- Carries a small servo motor in a robot's forearm and lets its toothed belt be tensioned. Two per arm, so 1600 a year.
- Datum: motor axis, x along the belt, in mm; z = 0 is the forearm's milled face.
- Forearm: M4 threads at (±20, ±37), in 11 mm wide lugs that reach into a 70 × 86 window; the motor hangs through it.
- Motor: 60 square, Ø50 spigot 2 mm high, four M4 screws on Ø70 at 45°, put in from the motor's side through its 6 mm flange.
- The pulley starts at z = 5 at the nearest; the belt's strands lie within y ±26.
- The motor must shift 2 mm either way along x.
- Belt pull: about 80 N at peak, plus the tension. Dry, closed room.

Belt tension comes from sliding the motor, so the motor needs a carrier that can move on the forearm's face and then be clamped. A flat plate does that, laser-cut from S235, tapped in a jig and zinc-plated.

The pulley starts 5 mm above the face, so the plate is 4 mm thick and clears it by 1 mm. The motor's screws come from behind and end in the plate. Steel gives them 4 mm of sound thread, with no nuts in the belt's way.

Four slots, 4.5 mm wide with 4 mm between their end centres, give the 2 mm of travel each way. They lie at y = ±37, so the clamping screws' heads stay outside the belt and a key reaches them with the belt on.

The 50.3 mm bore centres the motor's spigot. At 64 × 84 mm the plate fits within the window's outline and rests on the four threaded lugs.

The model, in FreeCAD:

```python
"""Wrist motor plate."""

import math
import FreeCAD as App
import Part
from FreeCAD import Vector

CLEARANCE = {4: 4.5}  # ISO 273 medium


def polar(radius, angle):
    return radius * math.cos(math.radians(angle)), radius * math.sin(math.radians(angle))


def ring(d, count, start=0):
    return tuple(polar(d / 2, start + k * 360 / count) for k in range(count))


def corners(x, y):
    return [(x, y), (-x, y), (-x, -y), (x, -y)]


SCREW_SIZE = 4
WRIST_MOTOR_SPIGOT = 50
WRIST_MOTOR_SCREWS = ring(70, 4, 45)
MOTOR_PLATE, MOTOR_PLATE_T, TENSION = (32, 42, 8), 4, 2
MOTOR_PLATE_SCREWS = corners(20, 37)


def slot(x, y, travel, d, height):
    """A slot along x, with its end centres travel to each side of (x, y)."""
    r = d / 2
    left, right = x - travel, x + travel
    edges = [
        Part.LineSegment(Vector(left, y - r, 0), Vector(right, y - r, 0)).toShape(),
        Part.Arc(Vector(right, y - r, 0), Vector(right + r, y, 0), Vector(right, y + r, 0)).toShape(),
        Part.LineSegment(Vector(right, y + r, 0), Vector(left, y + r, 0)).toShape(),
        Part.Arc(Vector(left, y + r, 0), Vector(left - r, y, 0), Vector(left, y - r, 0)).toShape(),
    ]
    return Part.Face(Part.Wire(edges)).extrude(Vector(0, 0, height))


def motor_plate_blank():
    x, y, radius = MOTOR_PLATE
    plate = Part.makeBox(2 * x, 2 * y, MOTOR_PLATE_T, Vector(-x, -y, 0))
    upright = [e for e in plate.Edges if e.BoundBox.ZLength > MOTOR_PLATE_T / 2]
    plate = plate.makeFillet(radius, upright)
    plate = plate.cut(Part.makeCylinder(WRIST_MOTOR_SPIGOT / 2 + 0.15, MOTOR_PLATE_T))
    for px, py in MOTOR_PLATE_SCREWS:
        plate = plate.cut(slot(px, py, TENSION, CLEARANCE[SCREW_SIZE], MOTOR_PLATE_T))
    return plate


plate = motor_plate_blank()

# Threads for the motor screws, right through the plate
for px, py in WRIST_MOTOR_SCREWS:
    plate = plate.cut(Part.makeCylinder(SCREW_SIZE / 2, MOTOR_PLATE_T + 2, Vector(px, py, -1)))

result = plate
Part.show(result)
```
